- Job: lead cooling air from the right shoulder of a survey drone into its body, for the speed controller and motor.
- Datum: the nose, on the centre plane.
- Opening in the upper shell: its narrow end is 91 mm right and 297 mm aft. It widens from 8 to 36 mm over 60 mm, with 3.5 mm corners. Its axis runs aft and 22° outboard.
- Shell: 0.7 mm thick and doubly curved; its surface is supplied as the master shape. The part is attached from inside, with 0.15 mm for adhesive.
- Behind it: a cross frame, its front face 370 mm aft. It is open from 60 to 130 mm right, below a rim that reaches 7 mm inside the skin. Air must leave toward the frame.
- Flow: about 4 litres a second at 19 m/s.
- Outside: nothing may stand proud of the skin.
- Need: 200 a year.

Nothing may project, so this is a flush inlet: a ramp that sinks below the skin as the opening widens. The floor starts 2 mm under the outer surface at the narrow end and lies 13 mm under it at the wide end, a slope of about 10°. Under the shell this leaves a passage of roughly 12 × 36 mm, or 430 mm². Four litres a second then needs 9 m/s, about half the flight speed; the real flow has to be tested.

The top must follow a doubly curved shell, and 200 a year would not repay a mould, so it is printed in PA12. The floor is 1.2 mm thick. The side walls are 3.9 mm wide at the narrow end and 3.3 mm at the wide end, since their upper faces are also the bonding surface round the opening. The channel runs out through the rear end, which leaves the air a way aft and lets loose powder out after printing. The frame's rim faces about the upper half of the passage, but the floor ends over 7 mm ahead of it, so the air can pass below the rim.

The part in CadQuery (millimetres):

```python
"""Right inlet."""

import math
from functools import cache
import cadquery as cq

ROOT_X, ROOT_Y, ROOT_CHORD = 220, 330, 440  # the wing seam, and its leading edge
PANEL_SPAN = 780
TIP_CHORD = 240
SWEEP = 31.5
BODY_WALL = 0.7
EDGE = 0.9  # half the trailing edge's thickness
GLUE = 0.15
CHORD_STEPS = (0, 0, 4, 13, 27, 43, 60, 76, 89, 98, 100)  # where the heights below stand, per cent of the chord
SECTION_TOP = (1.5, 4.1, 6.9, 7.8, 6.5, 3.9, 1.8, 0.9, 0.5)  # per cent of the chord; the reflex trims at 19 m/s with the elevons 3 degrees up
SECTION_BOTTOM = (1.2, 2.5, 3.8, 4.2, 4.0, 3.7, 3.1, 1.9, 0.7)
BODY_ROWS = [  # the body's lines: x, front, back, heights above and depths below the parting
    (0, -5, 988, (16, 33, 66, 86, 82, 69, 56, 55, 60), (26, 52, 68, 70, 61, 46, 29, 25, 24)),
    (28, 14, 984, (15, 34, 66, 84, 80, 67, 55, 54, 59), (24, 50, 66, 68, 59, 45, 29, 25, 23)),
    (54, 63, 973, (16, 36, 64, 78, 73, 60, 49, 49, 54), (22, 44, 61, 63, 54, 42, 27, 23, 21)),
    (76, 136, 950, (17, 38, 61, 70, 62, 49, 39, 42, 46), (19, 38, 55, 57, 47, 36, 23, 18, 16)),
    (95, 212, 905, (17, 37, 56, 60, 52, 37, 25, 30, 32), (17, 35, 48, 48, 40, 30, 18, 12, 10)),
    (112, 248, 840, (15, 33, 47, 51, 43, 28, 15, 15, 16), (14, 29, 38, 37, 32, 23, 13, 7, 5)),
    (134, 273, 800, (11, 25, 39, 42, 35, 22, 10, 7, 6), (9, 19, 27, 26, 23, 18, 12, 7, 3)),
    (165, 297, 773, (9, 20, 33, 37, 31, 19, 9, 5, 3), (6, 13, 19, 19, 18, 16, 12, 8, 3)),
]
FAIR_X = 200  # from here out the body has the wing's section
INLET_AT, INLET_ANGLE, INLET_L, INLET_TIP, INLET_MOUTH, INLET_DEEP = (91, 297), 68, 60, 8, 36, 13


def tan(angle):
    return math.tan(math.radians(angle))


def solve(rising, target, low, high):
    for _ in range(45):
        mid = (low + high) / 2
        low, high = (mid, high) if rising(mid) < target else (low, mid)
    return mid


def spline(points, t):
    """The point at t, 0 to 1, on the cubic B-spline that these control points steer."""
    spans = len(points) - 3
    k = min(max(int(t * spans), 0), spans - 1)
    knot = [min(max(k + i - 3, 0), spans) / spans for i in range(7)]
    d = list(points[k:k + 4])
    for r in (1, 2, 3):
        for j in range(3, r - 1, -1):
            a = (t - knot[j]) / (knot[j + 4 - r] - knot[j])
            d[j] = [p + a * (q - p) for p, q in zip(d[j - 1], d[j])]
    return d[3]


def wing_row(x):
    """Front, back and heights of the panel's section at x."""
    chord = ROOT_CHORD + (TIP_CHORD - ROOT_CHORD) * x / PANEL_SPAN
    return (x * tan(SWEEP), x * tan(SWEEP) + chord, *(h * chord / 100 for h in SECTION_TOP + SECTION_BOTTOM))


HALF_NET = [(*r[:3], *r[3], *r[4]) for r in BODY_ROWS] + [(x, ROOT_Y + r[0], ROOT_Y + r[1], *r[2:]) for x in (FAIR_X, ROOT_X) for r in [wing_row(x - ROOT_X)]]
NET = [(-r[0], *r[1:]) for r in HALF_NET[:0:-1]] + HALF_NET
NET_X, NET_STEPS = [r[:1] for r in NET], [(s,) for s in CHORD_STEPS]
STATIONS = [spline(NET_X, -0.01 + 1.02 * k / 48)[0] for k in range(49)]


@cache
def body_row(x):
    """Front, back and heights of the body's section at x."""
    return spline(NET, solve(lambda v: spline(NET_X, v)[0], x, -0.02, 1.02))[1:]


def skin(row, x, u, side):
    """A point of the upper (1) or lower (-1) skin, u running from the front to the back, and the outward normal there."""
    def at(x, u):
        front, back, *heights = row(x)
        share, z = spline(list(zip(CHORD_STEPS, (0, *(heights[:9] if side > 0 else heights[9:]), EDGE))), u)
        return cq.Vector(x, front + (back - front) * share / 100, side * z)
    point = at(x, u)
    return point, ((at(x + 0.01, u) - point).normalized().cross((at(x, u + 1e-5) - point).normalized()) * side).normalized()


def skin_over(row, x, y, side):
    front, back = row(x)[:2]
    return skin(row, x, solve(lambda u: spline(NET_STEPS, u)[0], 100 * (y - front) / (back - front), 0, 1), side)


def height(row, x, y, side):
    """z of the skin at x, y."""
    return skin_over(row, x, y, side)[0].z


def hull(row, stations, wall):
    """A solid lofted along the span through whole sections, `wall` inside the skin."""
    def inset(x, u, side):
        point, normal = skin(row, x, u, side)
        flat = cq.Vector(normal.x, normal.y, 0)
        if u == 0:
            normal = flat
        if u == 1 and flat.Length < 0.7:  # the skin closes round the trailing edge
            normal = cq.Vector(row(x)[1] - row(x + 1)[1], 1, 0).normalized() * 0.7 + cq.Vector(0, 0, normal.z)
        point = point - normal * wall
        return cq.Vector(x, point.y, point.z) if x in (stations[0], stations[-1]) else point
    wires = []
    for x in stations:
        top, bottom = ([inset(x, k / 32, side) for k in range(33)] for side in (1, -1))
        bottom[0] = top[0]
        wires.append(cq.Wire.assembleEdges([
            *(cq.Edge.makeSpline(line, parameters=list(range(33))) for line in (top, bottom)),
            cq.Edge.makeLine(top[-1], bottom[-1]),
        ]))
    return cq.Solid.makeLoft(wires)


def under_skin(depth):
    """The room in the body, lowered: its top face lies `depth` under the upper shell."""
    return cq.Workplane(obj=hull(body_row, STATIONS, BODY_WALL)).translate((0, 0, -depth))


def inlet_outline(grow=0, on=0):
    """The left air inlet in plan, grown all round, and run `on` past its mouth."""
    half = [(-grow, INLET_TIP / 2 + grow), (INLET_L + on, INLET_MOUTH / 2 + grow + on * (INLET_MOUTH - INLET_TIP) / 2 / INLET_L)]
    points = [(x, -y) for x, y in half] + half[::-1]
    return cq.Sketch().polygon(points + points[:1]).vertices().fillet(3.5)


def make_left_inlet():
    angle = math.radians(INLET_ANGLE)
    on = cq.Plane(cq.Vector(*INLET_AT, 0), cq.Vector(math.cos(angle), math.sin(angle), 0), cq.Vector(0, 0, 1))

    def under(s, t, down):
        spot = on.toWorldCoords((s, t, 0))
        return cq.Vector(spot.x, spot.y, height(body_row, spot.x, spot.y, 1) - down)

    a = under(0, 0, 2)
    b = under(INLET_L, -INLET_MOUTH / 2, INLET_DEEP)
    c = under(INLET_L, INLET_MOUTH / 2, INLET_DEEP)
    ramp = cq.Workplane(cq.Plane(a, b - a, (b - a).cross(c - a)))
    channel = (
        cq.Workplane(on)
        .placeSketch(inlet_outline(0.2, 12))
        .extrude(90)
        .intersect(ramp.rect(300, 300).extrude(150))
    )
    return (
        cq.Workplane(on)
        .placeSketch(inlet_outline(3.5, 3))
        .extrude(90)
        .intersect(ramp.workplane(offset=-1.2).rect(300, 300).extrude(150))
        .cut(channel)
        .intersect(under_skin(GLUE))
    )


result = make_left_inlet().mirror("YZ")
```
